Please close the right flank of the electronics bay on a racing quadcopter; we need 3,000 a year. The panel keeps grass and fingers out, but the bay must breathe.

Datum: y = 0 at the craft's centre, z = 0 on the ground, mm. The panel stands between a live power board, top face at z = 9 and 1.6 thick, and a deck 1.5 thick with its underside at z = 35. Both have slots 1.2 wide, with straight lengths from y = -14 to -8 and from 8 to 14. The arm clamps begin at y = -43 and +43.

Speed controllers lie behind the panel from 19 to 45 on either side of centre, with their tops at z = 12.7; they give off the heat. A micro-USB socket faces the panel at y = 0, z = 21.9, just behind it. The plug's body, up to 11 x 7.5, must pass through. Nothing but handling loads the panel.

A panel that stands in a live board must insulate, so this is phenolic laminate. With only handling to bear, 1 mm is enough, and it fits the 1.2 slots with 0.2 of play. It is routed, as a flat outline with holes.

The panel is 26 high, to fill the bay, and 71 long. It therefore stops about 8 short of the clamps at each end. Two tabs at the bottom and two at the top hold it without a screw. They have 0.4 lead-ins, and cutter reliefs beside them so that the edges seat.

The USB opening is 12 x 8.5, which leaves 0.5 all round the plug's body. Without it the body would stop on the panel before the plug was home.

Four upright slots, 14.5 x 5, stand at 23 and 31 on either side of centre. That is opposite the speed controllers and above their tops, where the warm air is.

The part in build123d (millimetres):

```python
"""Right panel, drawn flat: x is the brief's y, and y is the height above the ground, the brief's z."""

from build123d import *

PLATE_T = 1.5
BOTTOM_Z = 5.5
POWER_T = 1.6
FILM_T = 0.4  # insulator under the power board
ROOT_H = 26
FLOOR_Z = BOTTOM_Z + PLATE_T
POWER_Z = FLOOR_Z + FILM_T
BAY_Z = POWER_Z + POWER_T
TUBE_Z = BAY_Z + ROOT_H / 2
DECK_Z = BAY_Z + ROOT_H
TAB_LEAD = 0.4
RELIEF_R = 0.8  # beside each tab
PANEL_T = 1
PANEL_L = 71
PANEL_TABS = [(-14, -8), (8, 14)]
VENT_Y = (-31, -23, 23, 31)
STACK_H = 10
FC_T = 1.6
FC_Z = BAY_Z + STACK_H


def tabs(spans, edge, height):
    """Tabs that stand on the edge of an upright plate, and the centres of the cutter reliefs beside them."""
    with BuildSketch(mode=Mode.PRIVATE) as shape:
        for a, b in spans:
            with Locations(((a + b) / 2, edge + height / 2)):
                Rectangle(b - a, abs(height))
        chamfer(shape.vertices().group_by(Axis.Y)[-1 if height > 0 else 0], TAB_LEAD)
    return shape.sketch, [p for a, b in spans for p in ((a - RELIEF_R, edge), (b + RELIEF_R, edge))]


usb = True

feet, foot_reliefs = tabs(PANEL_TABS, BAY_Z, -PLATE_T)
heads, head_reliefs = tabs(PANEL_TABS, DECK_Z, PLATE_T)
with BuildPart() as panel:
    with BuildSketch():
        with Locations((0, TUBE_Z)):
            Rectangle(PANEL_L, ROOT_H)
        add([feet, heads])
        with Locations(*foot_reliefs, *head_reliefs):
            Circle(RELIEF_R, mode=Mode.SUBTRACT)
        with Locations(*[(y, TUBE_Z) for y in VENT_Y]):
            SlotOverall(14.5, 5, rotation=90, mode=Mode.SUBTRACT)
        if usb:
            with Locations((0, FC_Z + FC_T + 1.3)):  # passes a micro-USB plug
                RectangleRounded(12, 8.5, 2, mode=Mode.SUBTRACT)
    extrude(amount=PANEL_T)

result = panel.part
```
